- Stiffens one strap level of an exoskeleton's thigh cuff and leads the strap's force to the leg link.
- Datum: the leg's axis; angles count from the direction of the link, to front and rear.
- Inside it: a thin plastic shell, outer radius 83.5 mm, with 4.2 mm rivet holes at ±22° and ±36°. The same rivets hold a 30 mm strap outside.
- On its outer face at 0°: a saddle 37 mm wide and 10 mm high, with M4 screws 13 mm each side of the middle.
- Load: the cuff sits 126 mm from the knee axis. The knee's 28 N m puts 222 N on it at every step, and 55 N m puts 437 N at peaks, fore and aft through the leg's axis. Two bands share it.
- Sweat. Volume: 120 a year.

Each band takes up to 219 N, about 85 mm from the saddle: nearly 19 N m at the root. The shell can't carry that, so the band works as a curved cantilever on each side.

I use 4 mm 7075-T6, laser-cut flat with its holes, then rolled to 83.5 mm inside radius, tumbled and anodised. The bending moment is greatest at the saddle and falls toward the tips, but only slowly as far as the outer rivets. The band is therefore 30 mm wide from the saddle out to ±42°, and tapers only from there to 10 mm at ±68°. It is no wider than the strap.

The saddle's screws get 4.5 mm holes at ±8.5°, which is 13 mm from the middle on the outer face. The rivet holes match the shell.

At the saddle the steady load matters more than the peak, as it returns at every step. At the screw holes the section modulus is 25.5 × 4² / 6 = 68 mm³, so 111 N × 85 mm gives up to 139 MPa. The alloy's fatigue limit is about 160 MPa.

The outer rivet holes decide where the taper begins. A 26 mm band that tapers between 10° and 42° would be 13 mm wide at ±36°, and the hole would leave 8.8 mm: 8.8 × 4² / 6 = 23.5 mm³. The lever there is still 69 mm, so 111 N would give up to 326 MPa, twice the fatigue limit, and the peak of 219 N would give 643 MPa, where the alloy yields at about 500.

At the full 30 mm the hole leaves 25.8 mm: 25.8 × 4² / 6 = 69 mm³. The steady stress at the outer rivets is then up to 111 MPa. The peak gives most at the screw holes, up to 274 MPa. As the edges of the holes see more than these averages, the band still needs an endurance test.

The model, in CadQuery:

```python
"""Thigh cuff band."""

import math
import cadquery as cq

CLEAR = {4: 4.5}
SHELL_T = 1.5
# The thigh's band keeps its full width past the outer rivet holes
CUFF_BANDS = {"thigh": dict(band_t=4, band_w=30, band_tip=10, taper=(42, 68))}
CUFF_BAND_REACH = 68
BRACKET_SCREW = 13
CUFFS = {"thigh": dict(radius=82, rivets=(22, 36), **CUFF_BANDS["thigh"])}


def radial_holes(body, c, angles, d):
    """Holes toward the leg's axis, before and behind the link."""
    hole = cq.Workplane("YZ", origin=(c["radius"] - 2, 0, 0)).circle(d / 2).extrude(18)
    for angle in angles:
        for s in (-1, 1):
            body = body.cut(hole.rotate((0, 0, 0), (0, 0, 1), s * angle))
    return body


def strap_seat(c):
    """The radius outside the band, on which straps and bracket lie."""
    return c["radius"] + SHELL_T + c["band_t"]


def bracket_angle(c):
    return math.degrees(math.asin(BRACKET_SCREW / strap_seat(c)))


c = CUFFS["thigh"]

r, root, tip, (start, end) = strap_seat(c), c["band_w"] / 2, c["band_tip"] / 2, c["taper"]
run = r * math.sin(math.radians(end - start) / 2)
waste = [(-run, root), (run, tip), (r, tip), (r, 2 * root)]

part = (
    cq.Workplane("XZ")
    .moveTo(r - c["band_t"] / 2, 0)
    .rect(c["band_t"], c["band_w"])
    .revolve(2 * CUFF_BAND_REACH, (0, 0, 0), (0, 1, 0))
    .rotate((0, 0, 0), (0, 0, 1), -CUFF_BAND_REACH)
)
for s in (-1, 1):
    for up in (-1, 1):
        part = part.cut(
            cq.Workplane("YZ")
            .polyline([(s * y, up * z) for y, z in waste])
            .close()
            .extrude(2 * r)
            .rotate((0, 0, 0), (0, 0, 1), s * (start + end) / 2)
        )
part = radial_holes(part, c, c["rivets"], 4.2)
part = radial_holes(part, c, [bracket_angle(c)], CLEAR[4])

result = part
```
